- Purpose: keeps a robot's cables off the fast input shaft inside a hollow joint.
- Datum: inner face of the moving link's web, which is 12 mm thick with a 34 mm hole on the joint's axis and two M3 threads on a 46 mm circle round it.
- Below the web, the reducer and its belt pulley have a 36 mm bore. The pulley ends up to 95 mm from the datum and turns at up to 1,875 rpm.
- On the web's face, screw washers leave a free circle of 56 mm.
- Through it pass up to ten motor cables of 4.5 and 6 mm, a few thin wires, and their plugs, drawn in singly: round ones up to 14.5 mm across, flat ones up to 22.4 x 5.8 mm. The cables twist as the joint turns up to 150° each way.
- Dry, clean air inside.
- 300 a year, two to a robot.

Cables twist and slide here all day, so I want a smooth, slippery wall: acetal, turned from bar. A mould wouldn't pay for 300 pieces.

The outside is 33.9 mm, to fit the web's 34 mm hole. That leaves 1 mm between the sleeve and the spinning bore. The inside is 30 mm, so the wall is just under 2 mm and even the 14.5 mm plug passes beside the cables already there: together they fill about 410 of the bore's 707 mm². A flat plug takes less.

It reaches 102 mm below the datum, 7 mm past the deepest pulley, so no cable can touch a moving edge. The upper mouth flares from 30 to 33 mm, because the cables bend there.

A 3 mm flange, 55 mm across, stays inside the washers' circle. Two M3 screws on a 46 mm circle hold it to the web, and it turns with the link.

The model, in CadQuery:

```python
"""Main cable sleeve."""

import cadquery as cq

CLEAR = {3: 3.4, 4: 4.5, 5: 5.5, 6: 6.6, 8: 9, 12: 13.5}
EDGE = 0.5  # lead-in chamfer
SLEEVE_FLANGE, SLEEVE_RIM, SLEEVE_BORE_WALL = 3, 19, 3
MAIN_SLEEVE_L = 102

bore = 36
length = MAIN_SLEEVE_L
outside, inside, rim = bore - 2 - 0.1, bore - 2 * SLEEVE_BORE_WALL, bore + SLEEVE_RIM

tube = (
    cq.Workplane("XZ")
    .polyline([
        (inside / 2, -length),
        (outside / 2, -length),
        (outside / 2, 0),
        (rim / 2, 0),
        (rim / 2, SLEEVE_FLANGE),
        ((inside + 3) / 2, SLEEVE_FLANGE),
        (inside / 2, 0),
    ])
    .close()
    .revolve(360, (0, 0, 0), (0, 1, 0))
)

# square outside corners: both edges of the tube end, both edges of the rim
tube = tube.faces("<Z").edges().chamfer(EDGE)
tube = tube.edges("%CIRCLE").edges(cq.selectors.RadiusNthSelector(-1)).chamfer(EDGE)

sleeve_holes = [((bore + 10) / 2, 0), (-(bore + 10) / 2, 0)]
result = (
    tube.copyWorkplane(cq.Workplane("XY", origin=(0, 0, SLEEVE_FLANGE)))
    .pushPoints(sleeve_holes)
    .hole(CLEAR[3], SLEEVE_FLANGE)
)
```
